This cover closes an outdoor valve actuator's electronics to IP68 and carries its controls. Datum: joint face and axis; heights in mm.

- Case: bore 184 H8, 11 deep, 3 mm O-ring; four M8 on radius 105.
- Inside: boards of radius 82 up to 131; display up to 153 at (0, 33).
- Glass: 70 x 12 at (0, 33), 61 visible.
- Knobs: 52 across, at (-36, -34) and (36, -34), each held by an M4 screw. Finger wings on top of them measure 55 across and reach 170. Magnets in them work switches on the top board. One turns 60 degrees each way against a centring spring; the other has three places 90 degrees apart. Detent balls run on radius 15.5.
- Latch: pivot at (14.5, -61), M6 screw. When locked, a 6 mm shackle at (28, -75) must be barred from swinging back.

Gloved fingers need room round the knobs. 3,000 a year.

A thin shell with many small features, 3,000 times a year, pays for a pressure die. A380 fills 4 mm walls, and the cast walls have draft. Inside, the end of the rib between the knobs, at y = -24, is 28 mm high and would drag on the core if it stood upright, so it leans 1.2 degrees, 0.6 mm in all, and the rib grows longer upward.

The knob floor stays whole at 142 mm. Posts, stop pegs, the spring's peg and detent dimples are cast on it, and the screw holes end blind, so magnets act through the wall and no shaft needs a seal. Two scoops of radius 31 give fingers room and leave a rib between them, cored from inside. A raised ledge beside the latch catches the padlock's shackle.

The glass goes in from inside, against a shoulder round the 61 mm opening, which holds it when the sealed housing warms. Outside pressure is left to a retaining ring, for which three M3 holes are tapped.

The 10 mm spigot is turned to 183.88 mm, with an O-ring groove 2.3 mm deep. Four lugs, 23 mm high, take the M8 screws, and the flange between them is cored out. An M6 jacking hole lifts the cover off its seal.

The model, in CadQuery:

```python
"""Bell cover."""

from math import asin, cos, degrees, radians, sin, tan
import cadquery as cq


def polar(radius, angle, about=(0, 0)):
    return (about[0] + radius * cos(radians(angle)), about[1] + radius * sin(radians(angle)))


def circle_of(radius, count, first=0, about=(0, 0)):
    return [polar(radius, first + k * 360 / count, about) for k in range(count)]


PITCH = {2: 0.4, 2.5: 0.45, 3: 0.5, 4: 0.7, 5: 0.8, 6: 1, 8: 1.25, 10: 1.5, 12: 1.75}
TAP_DRILL = {2: 1.6, 2.5: 2.05, 3: 2.5, 4: 3.3, 5: 4.2, 6: 5, 8: 6.8, 10: 8.5, 12: 10.2}
CLEARANCE = {2: 2.4, 3: 3.4, 4: 4.5, 5: 5.5, 6: 6.6, 8: 9, 10: 11}
DRILL_POINT = 140
DRAFT = tan(radians(1.2))
DIE_STOCK = 0.7
BELL_BORE, BELL_SCREW_R, LUG_R = 184, 105, 8.5
SPIGOT = 10
HAND_BORE = 110
BELL_WALL, FLANGE_R, FLANGE_EDGE, SKIRT_R, SKIRT_Z, BELL_LUG = 4, 107, 10, 90.5, 29, 23
SHOULDER_R, SHOULDER_Z, FLOOR_R, FLOOR_Z = 87.5, 133, 78.5, 142
BROW_R, BROW_Z, CROWN_R, CROWN_Z = 87, 154, 74.5, 170
WINDOW, WINDOW_D, WINDOW_Z, GLASS_D, GLASS_THICK, GLASS_Z = (0, 33), 61, 174, 70, 12, 159
WINDOW_RIM, WINDOW_FOOT = 37.5, 41.8
WINDOW_SCREW_R, RING_FACE = 42, GLASS_Z - 0.3
WINDOW_SCREWS = circle_of(WINDOW_SCREW_R, 3, 30)
JACKING_HOLE, JACKING_THREAD = polar(102, 14), 6
KNOB_AT, SELECTOR_AT, LATCH_AT = (-36, -34), (36, -34), (14.5, -61)
POCKET_R, POCKET_DRAFT = 31, 5
POST_D, POST_HEIGHT, KNOB_LIFT, LATCH_LIFT, LATCH_HEIGHT = 9, 10, 1, 4.5, 8.5
LEDGE_X = 25.3  # a padlock in the swung latch bears on this side of the ledge
KNOB_THREAD = 8.5
LATCH_THREAD = 9.5
WINDOW_THREAD = 5.5
KNOB_R = 26
KNOB_PLACES, SELECTOR_PLACES = (-60, 0, 60), (-180, -90, 0)
DETENT_R = 15.5
MAGNET_ANGLE = 45
DIMPLE_D = 3.4
DETENT_TUBE, MAGNET_TUBE, PEG_R = 3.7, 4.5, 2.5
RETURN_ANGLE = 225
RETURN_COILS = 4
RETURN_PITCH = 1.4
RETURN_Z = 0.9
RETURN_TOP = RETURN_Z + RETURN_COILS * RETURN_PITCH
LATCH_HUB = 7.2


def moved(point, by):
    return (point[0] + by[0], point[1] + by[1])


def placed(body, *points):
    """Copies of a body, one at each point."""
    return cq.Workplane().newObject([body.val().translate(cq.Vector(*p)) for p in points])


def spun(body, angle):
    return body.rotate((0, 0, 0), (0, 0, 1), angle)


def seams(body, first, second):
    """The edges of a body along which its two parts meet, being edges of neither."""
    rims = cq.Compound.makeCompound(first.edges().vals() + second.edges().vals())

    def is_seam(edge):
        middle = cq.Vertex.makeVertex(*edge.positionAt(0.5).toTuple())
        return middle.distance(rims) > 0.01 and middle.distance(second.val()) < 0.01

    return body.edges().filter(is_seam)


def section(points):
    """An outline (r, z) in a plane through the axis; a third number rounds that corner."""
    outline = [p[:2] for p in points]
    sketch = cq.Sketch().polygon([*outline, outline[0]])
    for r, z, radius in (p for p in points if len(p) == 3):
        sketch = sketch.reset().vertices(cq.selectors.NearestToPointSelector((r, z, 0))).fillet(radius)
    return cq.Workplane("XZ").placeSketch(sketch)


def turned(*points):
    """A solid of revolution about z from its outline (r, z), closed along the axis."""
    return section([(0, points[0][1]), *points, (0, points[-1][1])]).revolve(360, (0, 0), (0, 1))


def rod(radius, low, high):
    return turned((radius, low), (radius, high))


def boss(radius, root, top, draft=DRAFT):
    """A drafted round boss with that radius at its top."""
    return turned((radius + abs(top - root) * draft, root), (radius, top))


def drilled(d, depth, *mouth):
    """A drilled hole down from z = 0, with its point."""
    point = -depth - d / 2 / tan(radians(DRILL_POINT / 2))
    return section([(0, 0), *(mouth or [(d / 2, 0)]), (d / 2, -depth), (0, point)]).revolve(360, (0, 0), (0, 1))


def drill_depth(size, depth):
    return depth + 2 * PITCH[size]


def tapped(size, depth):
    return drilled(TAP_DRILL[size], drill_depth(size, depth), (size / 2, 0), (size / 2, -depth), (TAP_DRILL[size] / 2, -depth))


def ear(reach, radius, root, flare, z=0):
    """A lug along +x: a round tip at reach, and flanks that spread by flare back to x = root."""
    x, y = reach + radius * sin(radians(flare)), radius * cos(radians(flare))
    spread = y + (x - root) * tan(radians(flare))
    return (
        cq.Workplane("XY", origin=(0, 0, z))
        .moveTo(x, -y)
        .threePointArc((reach + radius, 0), (x, y))
        .lineTo(root, spread)
        .lineTo(root, -spread)
        .close()
        .val()
    )


def lug(reach, radius, root, flare, wide, narrow, draft=DRAFT):
    """A drafted lug between two heights, with that radius at its narrow end."""
    lean = abs(wide - narrow) * draft
    ends = [ear(reach, radius + lean, root - lean, flare, wide), ear(reach, radius, root, flare, narrow)]
    return cq.Workplane(obj=cq.Solid.makeLoft(ends, True))


BELL_SCREWS = circle_of(BELL_SCREW_R, 4)
KNOB_POSTS = [(*at, FLOOR_Z + KNOB_LIFT + POST_HEIGHT + 0.2) for at in (KNOB_AT, SELECTOR_AT)]
LATCH_POST = (*LATCH_AT, FLOOR_Z + LATCH_LIFT + LATCH_HEIGHT + 0.6)
GLASS_SEAT, GLAND = GLASS_D / 2 + 0.15, (GLASS_D / 2 + 2.4, 3.7)


def knob_pocket(side, grow, floor):
    """The scoop round one knob, from a height upward, its walls leaning out."""
    outlines = []
    for z in (floor, WINDOW_Z + 2):
        radius = POCKET_R + grow + (z - FLOOR_Z) * tan(radians(POCKET_DRAFT))
        outline = cq.Sketch().rect(100 + 2 * radius, 100 + 2 * radius).vertices().fillet(radius)
        outlines.append(outline.moved(cq.Location((side * (SELECTOR_AT[0] + 50), SELECTOR_AT[1] - 50, z))))
    return cq.Workplane("XY").placeSketch(*outlines).loft(ruled=True)


def stop_pegs(places):
    """Where the pegs stand that stop a knob at the ends of its travel, by the tubes under it that hold its detent ball and its magnet."""
    gap = lambda tube: 2 * degrees(asin((tube + PEG_R + 0.1) / 2 / DETENT_R))
    return [polar(DETENT_R, places[0] - gap(DETENT_TUBE)), polar(DETENT_R, places[-1] + MAGNET_ANGLE + gap(MAGNET_TUBE))]


def spigot_cuts(d, squeeze=0.2, cord=3):
    """What the lathe takes from round a cover's spigot: the fit, its lead-in and the O-ring's groove."""
    r, root, half = d / 2 - (0.06 if d in (BELL_BORE, HAND_BORE) else 0.03), d / 2 - (1 - squeeze) * cord, round(0.67 * cord, 1)
    return [(r - 0.6, -SPIGOT), (r, -SPIGOT + 1.5), (r, -5 - half), (root, -5 - half), (root, -5 + half), (r, -5 + half), (r, 0)]


def turned_spigot(d, squeeze=0.2):
    cuts = spigot_cuts(d, squeeze)
    return section([(cuts[0][0], -SPIGOT - 2), *cuts, (d / 2 + 40, 0), (d / 2 + 40, -SPIGOT - 2)]).revolve(360, (0, 0), (0, 1))


def bell_casting():
    wall, spigot = BELL_WALL, BELL_BORE / 2 + DIE_STOCK
    bell = turned((spigot, -SPIGOT), (spigot + 0.3, -DIE_STOCK), (FLANGE_R + 0.3, -DIE_STOCK), (FLANGE_R, FLANGE_EDGE, 3), (SKIRT_R, SKIRT_Z, 8), (BROW_R, BROW_Z, 10), (CROWN_R, CROWN_Z, 6))

    for side in (1, -1):  # two scoops leave a dividing rib between them
        pocket = knob_pocket(side, 0, SHOULDER_Z - 6)
        floor = turned((SHOULDER_R + 7, SHOULDER_Z - 7), (FLOOR_R, FLOOR_Z, 4))
        scoop = seams(pocket.cut(floor), pocket, floor).filter(lambda edge: edge.Center().z > SHOULDER_Z - 5.9).fillet(2)
        bell = seams(bell.cut(scoop), bell, scoop).fillet(2.5)

    for k in range(4):
        screw_lug = spun(lug(BELL_SCREW_R, LUG_R, SKIRT_R - 3, 28, -DIE_STOCK, BELL_LUG), 90 * k)
        bell = seams(bell.union(screw_lug), bell, screw_lug).fillet(3)

    bell = bell.union(placed(turned((WINDOW_FOOT, CROWN_Z - 1), (WINDOW_RIM, WINDOW_Z, 4)), WINDOW))

    # ledge under the latch
    ledge = (
        cq.Workplane("XY", origin=(0, 0, SHOULDER_Z))
        .center((LEDGE_X + 2) / 2, -SHOULDER_R)
        .rect(LEDGE_X - 2, 38)
        .extrude(FLOOR_Z + LATCH_LIFT - 0.3 - SHOULDER_Z, taper=5)
        .intersect(turned((SHOULDER_R - 0.5, SHOULDER_Z), (SHOULDER_R - 5.5, FLOOR_Z + LATCH_LIFT)))
    )
    bell = bell.union(ledge)

    # the room inside
    room = turned((SHOULDER_R - wall, SHOULDER_Z - 2), (BROW_R - wall, BROW_Z - 1.5), (CROWN_R - 2, CROWN_Z - wall))
    for side in (1, -1):
        room = room.cut(knob_pocket(side, wall - 0.5, SHOULDER_Z - 3))
    rib_end = (  # the dividing rib's end leans, to let go of the core
        cq.Workplane("XY")
        .box(18, SHOULDER_R, 50, centered=(True, False, False))
        .translate((0, -SHOULDER_R, -10))
        .rotate((0, 0, 0), (1, 0, 0), -1.2)
        .translate((0, SELECTOR_AT[1] + 10, FLOOR_Z - wall))
    )
    room = room.cut(rib_end)
    room = room.union(turned((BELL_BORE / 2 - 5, -SPIGOT), (SKIRT_R - wall - 0.3, SKIRT_Z), (SHOULDER_R - wall, SHOULDER_Z - 2), (FLOOR_R - 2, FLOOR_Z - wall)))
    room = room.cut(placed(boss(GLASS_D / 2 + 5, CROWN_Z, RING_FACE, 2 * DRAFT), WINDOW))
    for angle in (30, 150, 270):
        room = room.cut(placed(spun(lug(WINDOW_SCREW_R, 4, 36, 15, CROWN_Z, RING_FACE, 2 * DRAFT), angle), WINDOW))
    bell = bell.cut(room)

    # flange cored out between the lugs
    core = section([(spigot + 0.3, -DIE_STOCK), (FLANGE_R - 3.5, -DIE_STOCK), (FLANGE_R - 3.8, FLANGE_EDGE - 1), (spigot + 2.8, FLANGE_EDGE + 9.5), (spigot + 0.8, FLANGE_EDGE + 9.5)]).revolve(360, (0, 0), (0, 1))
    core = core.cut(placed(boss(7.3, SKIRT_Z, -2 * DIE_STOCK), *BELL_SCREWS))
    core = core.cut(placed(boss(6.3, SKIRT_Z, -2 * DIE_STOCK), JACKING_HOLE))
    bell = bell.cut(core)
    bell = bell.cut(placed(boss(3.5, -DIE_STOCK, BELL_LUG, 0.03), *BELL_SCREWS))

    # the dividing rib and the floor under the latch's hub cored out from inside
    rib_core = (
        cq.Workplane("XY", origin=(0, -50, FLOOR_Z - wall - 1))
        .slot2D(54, 5, 90)
        .extrude(21, taper=4.5)
        .union(placed(boss(1, SHOULDER_Z - 6, FLOOR_Z + 6, 0.08), (0, 7 - SHOULDER_R)))
        .union(placed(boss(6, FLOOR_Z - wall - 1, FLOOR_Z - 0.5, 0.3), LATCH_AT))
    )
    bell = bell.cut(rib_core)

    opening = turned((GLASS_D / 2 - DIE_STOCK, GLASS_Z - 2), (GLASS_D / 2 - DIE_STOCK - 0.4, GLASS_Z + GLASS_THICK - DIE_STOCK), (WINDOW_D / 2 - DIE_STOCK, GLASS_Z + GLASS_THICK - DIE_STOCK),
                     (WINDOW_D / 2 - DIE_STOCK - 0.2, WINDOW_Z))
    bell = bell.cut(placed(opening, WINDOW))
    bell = bell.cut(placed(boss(4.7, SKIRT_Z, FLANGE_EDGE, 2 * DRAFT), JACKING_HOLE))
    bell = bell.cut(placed(boss(1.8, -DIE_STOCK, FLANGE_EDGE, 0.04), JACKING_HOLE))

    for at, places, rests, pointer in ((KNOB_AT, KNOB_PLACES, [0], 45), (SELECTOR_AT, SELECTOR_PLACES, SELECTOR_PLACES, 135)):
        bell = bell.union(placed(boss(8, 0, KNOB_LIFT, 0.2), (*at, FLOOR_Z)))
        bell = bell.union(placed(boss(POST_D / 2 - 0.2, 0, KNOB_POSTS[0][2] - FLOOR_Z, 0.018), (*at, FLOOR_Z)))
        bell = bell.union(placed(boss(PEG_R - 0.1, 0, 4, 0.03), *[(*moved(p, at), FLOOR_Z) for p in stop_pegs(places)]))
        # detent dimples
        dimple = section([(0, 0), (DIMPLE_D / 2, 0), (0, -DIMPLE_D / 2)]).revolve(360, (0, 0), (0, 1))
        bell = bell.cut(placed(dimple, *[(*polar(DETENT_R, a, at), FLOOR_Z) for a in rests]))
        bell = bell.union(placed(spun(lug(-KNOB_R - 3.7, 0.8, -POCKET_R - 3, 40, 0, 24, 0.04), pointer + 180), (*at, FLOOR_Z)))

    # the centring spring's legs close on this peg
    bell = bell.union(placed(boss(PEG_R - 0.1, 0, KNOB_LIFT + RETURN_TOP + 1.5, 0.018), (*polar(DETENT_R, RETURN_ANGLE, KNOB_AT), FLOOR_Z)))
    bell = bell.union(placed(boss(LATCH_HUB, 0, LATCH_LIFT, 0.03), (*LATCH_AT, FLOOR_Z)))
    bell = bell.union(placed(boss(POST_D / 2 - 0.2, 0, LATCH_POST[2] - FLOOR_Z, 0.015), (*LATCH_AT, FLOOR_Z)))
    return bell


# glass seat and O-ring gland
glass_seat = (
    rod(GLAND[0], GLASS_Z - 1, GLASS_Z + GLAND[1])
    .union(rod(GLASS_SEAT, GLASS_Z, GLASS_Z + GLASS_THICK))
    .union(rod(WINDOW_D / 2, GLASS_Z, WINDOW_Z))
)
window_thread = tapped(3, WINDOW_THREAD).rotate((0, 0, 0), (1, 0, 0), 180)

result = (
    bell_casting()
    .cut(turned_spigot(BELL_BORE))
    .cut(placed(rod(CLEARANCE[8] / 2, -1, BELL_LUG), *BELL_SCREWS))
    .cut(placed(rod(JACKING_THREAD / 2, -1, FLANGE_EDGE + 1), JACKING_HOLE))
    .cut(placed(glass_seat, WINDOW))
    .cut(placed(window_thread, *[(*moved(p, WINDOW), RING_FACE) for p in WINDOW_SCREWS]))
    .cut(placed(tapped(4, KNOB_THREAD), *KNOB_POSTS))
    .cut(placed(tapped(6, LATCH_THREAD), LATCH_POST))
)
```
